- Outer half of a robotic hand's palm: carries the ring and little fingers and swings up 0 to 30° to cup the hand.
- Datum: wrist axis, mm; x to the elbow, y to the thumb, z out of the palm.
- 2 mm finger pins at z −1.5: ring (−76.5, −20), finger 4° from −x toward −y; little (−74.5, −39), 9°. Finger roots are 10.6 wide and bend 90°. Each pin screws in by an M2.5 thread at its outer end, the ring's from the +y side and the little's from the −y side, and its tip seats 7.5 past the finger's centre. The return spring round it has a leg of 0.85 wire that runs 7 toward the wrist, 3.35 under the pin and 3.48 to the −y side of the finger's centre.
- Each cord leaves by an eyelet, 3.5 diameter × 3, face 7.5 behind the pin, centre z 4.05, with a 2 mm sheath behind it coming from the wrist.
- Fold axis through (−42.5, −9.5, 0), 20° from +x toward −y, on an M3 screw. Along it from that point, the other half fills everything below 0, and 5.25 to 8. Friction washers 5 × 3.2 × 0.5 start at 0 and 14.
- The other half spans z −8.5 to 7. From the fingers to the fold, its edge is at y −9.5, and above z 4 it slopes back at 30° to the palm face.
- A 1 mm plate closes the back, on M2.5 screws at (−70.5, −29.5) and (−39.5, −29).
- Loads: 710 N along the fold axis, 39 N from each sheath.
- Dry indoors; 20 a year.

The block must guide two sheaths, hold two fingers at different angles and take a friction clamp. I mill it from 6061-T6 plate in two set-ups and make the angled bores in a jig, which suits 20 a year.

It is 15.5 mm thick, level with the other half. A pocket from the back leaves a 1.5 mm skin under the palm face and gives the sheaths room to curve; slots through the heel let them in. Behind each finger's end face 9 mm stays solid, for the eyelet and the sheath's socket.

The finger forks are 10.7 mm wide inside, 0.1 more than the finger roots.

Two fold knuckles, from 0.5 to 5 and from 9.5 to 14 mm along the axis, interleave with the other half's. The clamp presses 710 N on 11.6 mm² of washer, or 61 MPa, which this alloy bears. The last knuckle has a slope that lands on the other half at 30°, so the stop needs no extra piece.

The model, in CadQuery:

```python
"""Ulnar palm. Carries ring and little finger, and folds up to cup the hand."""

import math
import cadquery as cq

FINGER_D = 14
PIN_OFFSET = 1.5  # the fingers' centres lie this far below z = 0
KNUCKLE_DROP = 1.5  # a knuckle's pin lies lower, so that the tendon has its longest lever there
BACK = -FINGER_D / 2 - PIN_OFFSET
HINGE_GAP = 4  # from a pin to the end face of each link
OUTER_EAR_R, OUTER_EAR_IN, LEAD_IN = 2, 5.35, 0.3
PIN_D = 2
KNUCKLE_PIN_M = 2.5
KNUCKLE_TIP = 7.5
TENDON_ROOF = 4.65
EYELET_BORE = 1.2
EYELET_LENGTH = 3
EYELET_SEAT_D = 3.55
EYELET_Z = TENDON_ROOF - EYELET_BORE / 2
COIL_RADIUS, COIL_PITCH, COIL_TURNS = 3.4, 0.78, 9
LEG_HOLE_D, LEG_HOLE_DEPTH = 1.2, 3.5
LEG_HOLE_Y, LEG_HOLE_Z = COIL_TURNS * COIL_PITCH / 2 - 0.2, -COIL_RADIUS + 0.1  # seat of a return spring's leg, from the pin; one seat fits the light coil and the knuckle's 0.85 wire
SHEATH_SEAT_D = 2.1
SHEATH_SOCKET = 2.5
KNUCKLE_BEVEL = 45
PALM_EYELET_X = 7.5


def frame(x, y, heading):
    """A place in the palm's plane. On a hinge x points to the moving link; on an edge it points outward."""
    return cq.Location((x, y, 0), (0, 0, 1), heading)


def on(place, x=0, y=0, z=0):
    return cq.Vector(*(place * cq.Location((x, y, z))).toTuple()[0])


def way(place, x=0, y=0, z=0):
    return on(place, x, y, z) - on(place)


def moved(edge, by):
    return edge * cq.Location((by, 0, 0))


def pin_of(hinge):
    return hinge * cq.Location((0, 0, -KNUCKLE_DROP))


PALM_TOP = 7  # height of the palm face above z = 0
RING, LITTLE = frame(-76.5, -20, 184), frame(-74.5, -39, 189)
PIN_SIDE = {"ring": -1, "little": 1}  # from which a digit's pins go in
SEAM_Y, SEAM_GAP = -9.5, 2
ULNAR_SEAM = frame(0, SEAM_Y - SEAM_GAP, 90)
LITTLE_SIDE = frame(-71, -47.5, 285)
FORK_FLOOR, CORNER_R = -5.7, 1.5
NOSE = OUTER_EAR_R + 1  # stock from which the knuckle bars are rounded
SIDE_WALL, POCKET_ROOF, POCKET_R = 2.5, 5.5, 2.5  # sheath pockets in the back
BOSS_WALL = 7.5
GATE_ROOF = -3
SHEATH_NOTCH = 3.5
GATE_LENGTH = 18
RING_GATE = (-36, -23.5)
LITTLE_GATE = (-40, -35)
ULNAR_SCREWS = [(-70.5, -29.5), (-39.5, -29)]
FOLD = frame(-42.5, SEAM_Y, 250)  # y runs along the hinge toward the wrist
ULNAR_FOLD = FOLD * frame(0, 0, 180)
FOLD_RANGE, LUG_R, FOLD_FLOOR = 30, 3, -4.4
FOLD_LUGS = (0, 5, 9.5, 14)  # where the knuckles of the two blocks change over
FOLD_HOLE = 3.2
WASHER_T = 0.5
ULNAR_HEEL = FOLD * frame(0, FOLD_LUGS[-1], 90)
PITCH = {2: 0.4, 2.5: 0.45, 3: 0.5, 4: 0.7, 5: 0.8, 6: 1, 8: 1}
TAP_DRILL = {2: 1.6, 2.5: 2.05, 3: 2.5, 4: 3.3, 5: 4.2, 6: 5, 8: 7}
DRILL_POINT = 118


class Bore:
    def __init__(self, at, along, d, depth, kind="drill"):  # kind: drill, point (its cone is drawn), flat, ream, tap (blind) or tap through
        self.at, self.along, self.d, self.depth, self.kind = at, along, d, depth, kind


def across(place):
    """The workplane square to a hinge or an edge."""
    return cq.Workplane(cq.Plane(place * cq.Location((0, 0, 0), (1, 0, 0), 90)))


def corners(*edges):
    """The corners of the outline that these edges enclose."""
    points = []
    for a, b in zip(edges, edges[1:] + edges[:1]):
        along, normal = way(a, y=1), way(b, x=1)
        point = on(a) + along * ((on(b) - on(a)).dot(normal) / along.dot(normal))
        points.append((point.x, point.y))
    return points


def pilot_depth(bore):
    """A blind thread's drill goes two pitches deeper than its tap."""
    return bore.depth + (2 * PITCH[bore.d] if bore.kind == "tap" else 0)


def drill(body, bores):
    for bore in bores:
        body = body.cut(cq.Workplane(obj=cq.Solid.makeCylinder(bore.d / 2, bore.depth, bore.at, bore.along)))
        if bore.kind == "tap":
            body = body.cut(cq.Workplane(obj=cq.Solid.makeCylinder(TAP_DRILL[bore.d] / 2, pilot_depth(bore), bore.at, bore.along)))
        if bore.kind == "point":
            height = bore.d / 2 / math.tan(math.radians(DRILL_POINT / 2))
            body = body.cut(cq.Workplane(obj=cq.Solid.makeCone(bore.d / 2, 0, height, bore.at + bore.along * bore.depth, bore.along)))
    return body


def bore_along(place, x, d, depth, kind="drill"):
    """A bore on a place's x axis, from x backward."""
    return Bore(on(place, x), way(place, x=-1), d, depth, kind)


def knuckle_relief(pin):
    """All that is taken away in front of a knuckle's face."""
    return (
        across(pin)
        .moveTo(-HINGE_GAP, OUTER_EAR_R)
        .lineTo(0, OUTER_EAR_R)
        .threePointArc((OUTER_EAR_R, 0), (0, -OUTER_EAR_R))
        .lineTo(0, -FINGER_D)
        .lineTo(3 * HINGE_GAP, -FINGER_D)
        .lineTo(3 * HINGE_GAP, FINGER_D)
        .lineTo(-HINGE_GAP, FINGER_D)
        .close()
        .extrude(100, both=True)
    )


def bevel(edge, foot, angle, rise=5):
    """A bevel that climbs inward from the height foot."""
    points = [(0, foot), (0, foot + rise), (-rise / math.tan(math.radians(angle)), foot + rise)]
    return across(edge).polyline(points).close().extrude(100, both=True)


def cut_notch(body, hinge, gap, y0, y1, floor, reach=6):
    """Room for the other link's ear, milled from the palm side."""
    notch = (
        cq.Workplane(cq.Plane(hinge * cq.Location(((reach - gap) / 2, (y0 + y1) / 2, floor))))
        .rect(gap + reach, y1 - y0)
        .extrude(PALM_TOP - floor + 1)
        .edges("|Z")
        .fillet(CORNER_R)
    )
    return body.cut(notch)


def cut_lead_in(body, pin):
    """Chamfers the mouth of a fork whose ears point along x."""
    mouth = cq.Plane(pin * cq.Location((OUTER_EAR_R - LEAD_IN, 0, 0), (0, 1, 0), 90))
    return body.cut(cq.Workplane(mouth).rect(2 * OUTER_EAR_R, 2 * OUTER_EAR_IN).extrude(2 * LEAD_IN, taper=-45))


# Height above the pin at which an end face turns into its bevel, whose plane runs through the pin.
BEVEL_FOOT = HINGE_GAP / math.tan(math.radians(KNUCKLE_BEVEL))


def cut_knuckle(body, hinge):
    pin = pin_of(hinge)
    body = body.cut(knuckle_relief(pin))
    body = body.cut(bevel(moved(pin, -HINGE_GAP), BEVEL_FOOT, 90 - KNUCKLE_BEVEL))
    body = cut_notch(body, hinge, HINGE_GAP, -OUTER_EAR_IN, OUTER_EAR_IN, FORK_FLOOR)
    return cut_lead_in(body, pin)


def leg_bore(pin, gap):
    """Seat of a return spring's leg, in the face behind a pin."""
    return bore_along(pin * cq.Location((0, LEG_HOLE_Y, LEG_HOLE_Z)), 1 - gap, LEG_HOLE_D, LEG_HOLE_DEPTH + HINGE_GAP - gap + 1)


def fork_bores(pin, side, gap=HINGE_GAP):
    """A knuckle pin's bore, its thread in the ear on the open side, and the spring's seat."""
    start = 10
    outside, inward = on(pin, 0, side * start), way(pin, y=-side)
    return [Bore(outside, inward, PIN_D, start + KNUCKLE_TIP, "ream"), Bore(outside, inward, KNUCKLE_PIN_M, start - OUTER_EAR_IN + 1, "tap through"), leg_bore(pin, gap)]


def eyelet_bores(face, behind_d, behind):
    """An eyelet's seat, and the way behind it for the sheath or the tendon."""
    start = 4
    return [bore_along(face, start, EYELET_SEAT_D, start + EYELET_LENGTH, "point"), bore_along(face, start, behind_d, start + EYELET_LENGTH + behind)]


def knuckle_eyelet(hinge):
    return hinge * cq.Location((-PALM_EYELET_X, 0, EYELET_Z))


def knuckle_bores(hinge, side):
    return fork_bores(pin_of(hinge), side) + eyelet_bores(knuckle_eyelet(hinge), SHEATH_SEAT_D, SHEATH_SOCKET + 1)


def plate_bores(screws):
    return [Bore(cq.Vector(x, y, BACK), cq.Vector(0, 0, 1), 2.5, 5, "tap") for x, y in screws]


ULNAR_FOLD_WALL = moved(ULNAR_FOLD, -HINGE_GAP)
BEHIND_KNUCKLE = -PALM_EYELET_X - EYELET_LENGTH - SHEATH_SOCKET
ULNAR_PLAN = corners(moved(RING, NOSE), moved(LITTLE, NOSE), LITTLE_SIDE, ULNAR_HEEL, ULNAR_FOLD_WALL, ULNAR_SEAM)
ULNAR_POCKET = corners(moved(RING, BEHIND_KNUCKLE), moved(LITTLE, BEHIND_KNUCKLE), moved(LITTLE_SIDE, -SIDE_WALL), moved(ULNAR_HEEL, -BOSS_WALL),
                       moved(ULNAR_FOLD_WALL, -SIDE_WALL), moved(ULNAR_SEAM, -SIDE_WALL))
FOLD_AXIS = way(FOLD, y=-1)
TOOTH_FOOT = (HINGE_GAP - LUG_R * math.cos(math.radians(FOLD_RANGE))) / math.sin(math.radians(FOLD_RANGE))
ULNAR_BORES = [*knuckle_bores(RING, PIN_SIDE["ring"]), *knuckle_bores(LITTLE, PIN_SIDE["little"]), Bore(on(FOLD, 0, FOLD_LUGS[-1]), FOLD_AXIS, FOLD_HOLE, FOLD_LUGS[-1])]

back = cq.Workplane("XY", origin=(0, 0, BACK))
palm = back.polyline(ULNAR_PLAN).close().extrude(PALM_TOP - BACK)
for knuckle in (RING, LITTLE):
    palm = cut_knuckle(palm, knuckle)

# Hinge bar: a round nose on a web, and a wall below the pin that stops the hinge when it is open
bar_end = CORNER_R - WASHER_T
bar = (
    across(ULNAR_FOLD * cq.Location((0, bar_end, 0)))
    .moveTo(-HINGE_GAP - 1, BACK)
    .lineTo(0, BACK)
    .lineTo(0, -LUG_R)
    .lineTo(LUG_R, -LUG_R)
    .lineTo(LUG_R, 0)
    .threePointArc((LUG_R * math.sqrt(0.5), LUG_R * math.sqrt(0.5)), (0, LUG_R))
    .lineTo(-HINGE_GAP - 1, LUG_R)
    .close()
    .extrude(bar_end + FOLD_LUGS[-1])
)

# the last knuckle's slope lands on the palm's other half at full fold
tooth = (
    across(ULNAR_FOLD * cq.Location((0, -FOLD_LUGS[2], 0)))
    .polyline([
        (-HINGE_GAP - 1, 0),
        (LUG_R, 0),
        (LUG_R, TOOTH_FOOT),
        (LUG_R - (PALM_TOP - TOOTH_FOOT) * math.tan(math.radians(FOLD_RANGE)), PALM_TOP),
        (-HINGE_GAP - 1, PALM_TOP),
    ])
    .close()
    .extrude(FOLD_LUGS[3] - FOLD_LUGS[2])
)
palm = palm.union(bar).union(tooth)
palm = cut_notch(palm, ULNAR_FOLD, HINGE_GAP, -FOLD_LUGS[2], -FOLD_LUGS[1], FOLD_FLOOR)
palm = cut_notch(palm, ULNAR_FOLD, HINGE_GAP, -WASHER_T, 4, BACK)

pocket = back.polyline(ULNAR_POCKET).close().extrude(POCKET_ROOF - BACK).edges("|Z").fillet(POCKET_R)
gates = back.pushPoints([RING_GATE, LITTLE_GATE]).slot2D(GATE_LENGTH, SHEATH_NOTCH).extrude(GATE_ROOF - BACK)
palm = palm.cut(pocket).cut(gates)
palm = drill(palm, [*ULNAR_BORES, *plate_bores(ULNAR_SCREWS)])

result = palm
```
